- Long member of a wheeled vending machine's base frame. Two run low and two high, one pair on each side. 80 a year.
- Datum: the rail's middle, x rearwards.
- Steel posts, 25 mm square, join the low rail to the high one at x = −537.5, −215, 300, 420 and 537.5.
- The high rails pass through openings 25.8 mm square near x = ±193.
- On top of each low rail, at x = −410, sits a rubber buffer with an M5 × 12 stud. It stops the rocking front axle.
- End covers leave 1,110 mm of length.
- Load: 840 N at the middle of a 770 mm span, shock included.
- Spray and road salt; it is painted with the frame.

The posts and the 25.8 mm openings point to a 25 mm square section, so I use stock S235 tube, which welds easily to them. The load gives 840 N × 770 mm / 4 = 162 N m. With a 2 mm wall the section modulus is about 1,200 mm³, so the stress is about 135 MPa against a yield of 235.

Sawn to 1,100 mm, the rail ends flush with the outer faces of the end posts and stays 5 mm clear of each cover.

One 7 mm hole in the top, countersunk to 8 mm, takes a flush M5 rivet nut for the buffer, since a 2 mm wall is too thin for a good thread. The high rails don't need the hole. I drill it in all four anyway, so there is only one part to cut, store and weld.

The part in CadQuery (millimetres):

```python
"""Rail."""

import cadquery as cq

RIVET_NUT = {4: (6, 7, 5.5, 10), 5: (7, 8, 6.5, 12)}  # with a small countersunk head: hole, head, neck and length
TUBE = 25  # outside width of the square tube
FRONT_X = -410
RAIL_L = 1100
TUBE_WALL = 2


def sunk_holes(body, d, head, depth, points):
    """For countersunk screws and flush rivet nuts."""
    return body.copyWorkplane(cq.Workplane("XY")).pushPoints(points).cskHole(d, head, 90, depth=depth)


def square_tube(length, size, wall, radius):
    inside = size - 2 * wall
    bore = cq.Workplane("XY").box(length, inside, inside).edges("|X").fillet(radius - wall)
    return cq.Workplane("XY").box(length, size, size).edges("|X").fillet(radius).cut(bore)


STEEL_TUBE_R = 3
BUFFER_HOLES = [(FRONT_X, 0, TUBE / 2)]

rail = square_tube(RAIL_L, TUBE, TUBE_WALL, STEEL_TUBE_R)
rail = sunk_holes(rail, *RIVET_NUT[5][:2], TUBE_WALL, BUFFER_HOLES)  # takes a buffer in the lower rails, and stays open in the upper ones

result = rail
```
